Under the deck of a 1000 kg lifting platform two lengthwise ribs carry the overhanging ends. Please design them; 100 a year.

Datum: the middle of the deck's underside. Each rib lies against the 4 mm deck plate and runs between two end plates 1992 apart, which close it off. Space across is short: lift parts reach 303 from the centreline, and a rest post stands from 340 outward when the deck is down. The deck's pad for that post and a roller guard begin at 335, and are welded to the rib's outer face there. Downward you have 75 mm.

The deck stands on pivots 531 behind the middle and on rollers that come as near as 478 in front of it. Loads are slid on over the ends, so an end edge takes 500 kg first. Each rib and its half of the plate then bend by 1.3 kN m over the rollers.

Between 303 and 335 there is room for 30 mm and 2 mm of clearance to the lift parts, so the width is settled and depth has to give the strength.

A 50 x 30 x 3 mm tube on edge has a modulus of about 5130 mm³. Alone it would see 253 MPa at 1.3 kN m, over the yield of S235. Welded to the deck, with 200 mm of the 4 mm plate working along, it has about 7740 mm³ and sees 168 MPa. A tube also stiffens the deck against twist when one side is loaded more, which a flat bar of the same depth would hardly do.

It is stock tube, sawn square to 1992 mm, so it costs one cut at each end. It stays 25 mm inside the depth allowed.

The end plates close both ends, so a 4 mm hole in the middle of the underside vents the tube. There it can't collect dirt, and any moisture drains.

The model, in CadQuery:

```python
"""Long rib, along X with Z up. The origin is the tube's own middle, 25 mm below the deck's underside and 320 mm to the side of the deck's middle."""

import cadquery as cq

TUBE_WALL = 3
RAIL_W = 30
RAIL_H = 50
VENT_D = 4  # lets the air out of welded tubes
DECK_L = 2000
DECK_T = 4
LONG_RIB_L = DECK_L - 2 * DECK_T
w = RAIL_W
h = RAIL_H
wall = TUBE_WALL
length = LONG_RIB_L
vents = [0]

bore = (
    cq.Workplane("XY")
    .box(length, w - 2 * wall, h - 2 * wall)
    .edges("|X")
    .fillet(wall)
)
vent_holes = (
    cq.Workplane("XY")
    .pushPoints([(x, 0) for x in vents])
    .circle(VENT_D / 2)
    .extrude(-h)
)
tube = (
    cq.Workplane("XY")
    .box(length, w, h)
    .edges("|X")
    .fillet(2 * wall)
    .cut(bore)
    .cut(vent_holes)
)

result = tube
```
